A micro servo's case is open underneath, and this piece closes it, anchors the lead and keeps the motor from dropping out. Depths are measured down from the seam, x from the case's centre.

The case above is 22.9 x 12.1 mm with 1.05 mm walls. It has 1.87 mm sockets at x 10, y ±4.7. Four 1 mm screws enter from below at x ±10, y ±4.7, with heads 1.6 x 0.4 mm.

The motor, 8 x 10 mm, sits at x -6.3. Its end face is 2.6 down, a central boss 3.6, and solder tags at y ±3.2 reach 3.9. From each tag a 0.6 mm wire runs toward +x, at most 3.6 down, and rises to the board at x -0.2. A circuit board 9.7 mm wide lies with its underside at the seam from x -1.3 to 10.2, and its soldered legs reach 0.9 down.

Three 1.2 mm cores, 3.7 mm wide together, leave at the +x end just under the seam and get tugged. There is 7.5 mm of depth below the seam. Make 500,000 a year.

The deepest item is the motor's tags, at 3.9 mm. A cover 5.4 mm deep with a 1.1 mm floor clears them and stays well inside the depth allowed. It is an ABS moulding that parts at the rim, with the parting stepped down through the lead's notch.

The notch is 3.9 mm wide and 1.2 mm deep. A rounded ridge 0.25 mm high across it squeezes the cores by about a fifth against the case above, so that less of a tug reaches the solder.

Two steps and a rib stand 0.2 mm behind the motor's end face. They catch the motor if it loosens, without pushing on it when the cover closes.

Spigots fit the two sockets at the lead end. Two lips push between the case's side walls and help to hold the cover on before the screws go in. Short ribs stand 0.1 mm under the board's long edges. The screw heads sink into 0.4 mm seats, flush with the floor.

The part in CadQuery (millimetres):

```python
"""Bottom cover. z runs up from its underside, so the seam is at z = 5.4."""

import math

import cadquery as cq

CASE_L, CASE_W = 22.9, 12.1  # at the lower seam
BOTTOM_H, MIDDLE_H = 5.4, 10.5
DECK_Z = BOTTOM_H + MIDDLE_H  # upper seam of the case above
WALL = 1.05
DRAFT = 0.6
INNER_R = 0.4
LEAD_IN, SMALL_LEAD_IN = 0.3, 0.1
STEEP_LEAD_IN = 0.15  # across, on the spigots' tips, whose thin walls leave no more
GAP, END_PLAY = 0.1, 0.2  # between faces that must not touch
PUSH_FIT = 0.03  # interference on the diameter
OUTPUT_X = 5.3
GEAR_CENTRES, MOTOR_CENTRES = 6.0, 5.6
PIN_X = OUTPUT_X - GEAR_CENTRES
MOTOR_X = PIN_X - MOTOR_CENTRES
SCREW_X, SCREW_Y = 10.0, 4.7
SCREW_HOLE_D = 1.15
SCREW_GROOVE_W = 1.35
SCREW_SEAT_D, SCREW_SEAT_Z = 1.75, 0.4
COLUMN_R = 1.5
SPIGOT_D, SPIGOT_H, SPIGOT_TIP_H = 1.9, 0.55, 0.2  # low, so that their thin walls fill
CORNERS = [(sx * SCREW_X, sy * SCREW_Y) for sx in (1, -1) for sy in (1, -1)]
LEAD_END_CORNERS, MOTOR_END_CORNERS = CORNERS[:2], CORNERS[2:]
DECK_T = 1.1
RIB_T, RIB_Y = 0.8, 4.4  # ribs that hold the board's long edges
RIB_XS = (0.4, 6.6)
BOTTOM_DRAFT, BOTTOM_CORNER_R, BOTTOM_EDGE_R = 1.5, 0.9, 0.15
FLOOR_T = 1.1
NOTCH_W = 3.9
PINCH = 0.25  # of the lead by a ridge in the notch
LIP_X, LIP_L, LIP_T, LIP_H = -2.1, 1.3, 1.1, 1.5  # lips, a push fit between the middle case's walls
LIP_Y = (CASE_W + PUSH_FIT - LIP_T) / 2 - WALL
MOTOR_REST_X, MOTOR_REST_T, MOTOR_REST_W = -3.2, 1.15, 3.0
MOTOR_L = 12.0
POCKET_D, POCKET_FLATS = 10.3, 8.24  # at the seam; the draft closes it toward the floor
MOTOR_Z = DECK_Z - DECK_T
CORE_D = 1.2


def at(z):
    return cq.Workplane("XY", origin=(0, 0, z))


def pocket_outline(z):
    """The motor's pocket, with a groove to each of the two screws beside it."""
    slab = (
        at(z).center(MOTOR_X, 0).circle(POCKET_D / 2).extrude(-1)
        .intersect(at(z).center(MOTOR_X, 0).rect(POCKET_FLATS, 2 * POCKET_D).extrude(-1))
    )
    for x, y in MOTOR_END_CORNERS:
        length = math.hypot(x - MOTOR_X, y)
        angle = math.degrees(math.atan2(y, x - MOTOR_X))
        slab = slab.union(
            at(z)
            .center((x + MOTOR_X) / 2, y / 2)
            .slot2D(length + SCREW_GROOVE_W, SCREW_GROOVE_W, angle)
            .extrude(-1)
        )
    return at(z).add(slab.faces(">Z").wires()).toPending()


def room_outline(length, width):
    """The inside of a case piece: a rectangle less the four screw columns."""
    return (
        cq.Sketch()
        .rect(length, width)
        .push(CORNERS)
        .circle(COLUMN_R, mode="s")
        .reset()
        .clean()
        .vertices()
        .fillet(INNER_R)
        .reset()
    )


def spigot():
    r = SPIGOT_D / 2
    return (
        cq.Workplane("XZ")
        .polyline([(0, 0), (r, 0), (r, SPIGOT_H - SPIGOT_TIP_H), (r - STEEP_LEAD_IN, SPIGOT_H), (0, SPIGOT_H)])
        .close()
        .revolve(360, (0, 0, 0), (0, 1, 0))
    )


motor_end = MOTOR_Z - MOTOR_L - END_PLAY
cover = (
    at(BOTTOM_H)
    .placeSketch(cq.Sketch().rect(CASE_L, CASE_W).vertices().fillet(BOTTOM_CORNER_R).reset())
    .extrude(-BOTTOM_H, taper=BOTTOM_DRAFT)
    .faces("<Z")
    .edges()
    .fillet(BOTTOM_EDGE_R)
)
cover = cover.cut(
    at(BOTTOM_H)
    .placeSketch(room_outline(CASE_L - 2 * WALL, CASE_W - 2 * WALL))
    .extrude(FLOOR_T - BOTTOM_H, taper=BOTTOM_DRAFT)
)

# Two steps and a rib behind the motor's end cap keep it from leaving its seat
cover = cover.cut(pocket_outline(BOTTOM_H).extrude(motor_end - BOTTOM_H, taper=DRAFT))
cover = cover.union(
    at(FLOOR_T)
    .center(MOTOR_REST_X, 0)
    .rect(MOTOR_REST_T, MOTOR_REST_W)
    .extrude(motor_end - FLOOR_T, taper=DRAFT)
)

# Ribs under the board; lips and spigots that push into the middle case
cover = cover.union(
    at(FLOOR_T)
    .pushPoints([(x, side * (RIB_Y + WALL / 2)) for x in RIB_XS for side in (1, -1)])
    .rect(RIB_T, WALL)
    .extrude(BOTTOM_H - GAP - FLOOR_T, taper=DRAFT)
)
cover = cover.union(
    at(FLOOR_T)
    .pushPoints([(LIP_X, side * (LIP_Y + GAP)) for side in (1, -1)])
    .rect(LIP_L + 2 * GAP, LIP_T + 4 * GAP)
    .extrude(BOTTOM_H - FLOOR_T, taper=DRAFT)
)
cover = cover.union(
    at(BOTTOM_H)
    .pushPoints([(LIP_X, side * LIP_Y) for side in (1, -1)])
    .rect(LIP_L, LIP_T)
    .extrude(LIP_H, taper=DRAFT)
)
cover = cover.faces(">Z").edges().chamfer(LEAD_IN)
for x, y in LEAD_END_CORNERS:
    cover = cover.union(spigot().translate((x, y, BOTTOM_H)))

# Notch for the lead, with a ridge that pinches it against the middle case
cover = cover.cut(at(BOTTOM_H).center(CASE_L / 2, 0).rect(3 * WALL, NOTCH_W).extrude(-CORE_D))
cover = cover.union(
    cq.Workplane("XZ", origin=((CASE_L - WALL) / 2, 0, BOTTOM_H - CORE_D))
    .circle(PINCH)
    .extrude(NOTCH_W / 2, both=True)
)

cover = cover.cut(at(0).pushPoints(CORNERS).circle(SCREW_SEAT_D / 2).extrude(SCREW_SEAT_Z))
cover = cover.cut(at(0).pushPoints(CORNERS).circle(SCREW_HOLE_D / 2).extrude(BOTTOM_H + SPIGOT_H))
cover = (
    cover.edges("%CIRCLE")
    .filter(lambda e: abs(e.Center().z - SCREW_SEAT_Z) < 0.01 and abs(2 * e.radius() - SCREW_HOLE_D) < 0.03)
    .chamfer(SMALL_LEAD_IN)
)

result = cover
```
